- Carries a wire guard over the edge of an X-ray cassette holder. When somebody touches the guard, the post passes the push on to a switch.
- Below: a sprung switch with a round top of 16 mm and an M6 stud that stands up 10 mm.
- Above: the guard, a ring of 10 mm stainless rod. Its axis runs 48 mm over the switch's top.
- Load: a touch of some 20 N from any side. There must be no play between guard and switch.
- Bare metal, wiped with disinfectant.
- 120 a year.

The post only bridges a distance. With the rod's axis 48 mm up and its radius 5 mm, the post has to be 43 mm high, and the rod is welded on top.

I saw it from 16 mm round bar, the same diameter as the switch. The two meet face to face without a ledge for dirt, and the wide contact keeps the joint from rocking. Stainless 304 matches the rod for welding and needs no paint against disinfectant.

The foot has a blind M6 thread, 15 mm deep in an 18 mm hole. The 10 mm stud can't bottom, so the faces always pull tight and no play remains. The top stays flat, without a saddle for the rod: the weld fills the sides, and sawing, one drilling and tapping are all the work before welding.

The part in CadQuery (millimetres):

```python
"""Guard post."""

import math
import cadquery as cq

II_TOP = 400
CASSETTE_T = 6
GUARD_Z = 478
GUARD_ROD = 10
GUARD_SWITCH = (16, 24, 6, 10)
PITCH = {3: 0.5, 4: 0.7, 5: 0.8, 6: 1, 8: 1.25, 10: 1.5, 12: 1.75, 16: 2, 20: 2.5}


def thread(d, deep):
    """A blind tapped hole: the thread at its major diameter, then the tap drill and its point."""
    core, end = round(d - PITCH[d] + 0.001, 1) / 2, math.ceil(deep + 3 * PITCH[d])
    return (
        cq.Workplane("XZ")
        .polyline([(0, 0), (d / 2, 0), (d / 2, deep), (core, deep), (core, end), (0, end + 0.6 * core)])
        .close()
        .revolve(360, (0, 0), (0, 1))
    )


GUARD_POST_H = GUARD_Z - GUARD_ROD / 2 - II_TOP - CASSETTE_T - GUARD_SWITCH[1]
d = GUARD_SWITCH[0]
high = GUARD_POST_H
tapped = 6

post = cq.Workplane("XY").circle(d / 2).extrude(high).cut(thread(tapped, 2.5 * tapped))

result = post
```
